Liquid spilled on the control panel of a bench instrument can run through the open display window, and this seal must stop it from passing the display's edge into the electronics. The display's body measures 127 × 98 mm and lies 1 mm behind the panel's flat back, centred on a window of 120 × 90 mm; the seal is glued to the panel's back, fills that gap, must not show in the window and must not load the display hard. It stays squeezed for the life of the instrument in rooms up to 30 °C, and 3,000 are needed a year.

A constant 1 mm gap between two flat faces suits a flat frame of soft foam, which follows small errors in the gap and presses only lightly on the display. It is die cut from sheet, so it needs no mould. The sheet must be soft closed-cell silicone foam with adhesive on one face: open cells would let liquid soak through the webs, and silicone keeps its spring through years of squeeze.

The foam is 1.5 mm thick and is squeezed to 1 mm, by a third. That keeps it in contact all round even if the gap varies by a tenth or two.

The outside matches the display's body at 127 × 98 mm. The opening is 121 × 91 mm, which sets its edge 0.5 mm back from the window on every side, out of sight. Between the two remain webs 3 mm wide at the sides and 3.5 mm at top and bottom. The frame is one closed piece, so there is no joint for liquid to find.

CAD program (CadQuery, mm):

```python
"""Screen seal."""

import cadquery as cq

SCREEN_SEAL = ((127, 98, 1), (121, 91, 1), 1.5)


def pad(size, thickness, r):
    """A rectangle with corner radius r."""
    return cq.Workplane("XY").rect(size[0], size[1]).extrude(thickness).edges("|Z").fillet(r)


def foam_frame(outer, inner, thickness):
    return pad(outer, thickness, r=outer[2]).cut(pad(inner, thickness, r=inner[2]))


result = foam_frame(*SCREEN_SEAL)
```
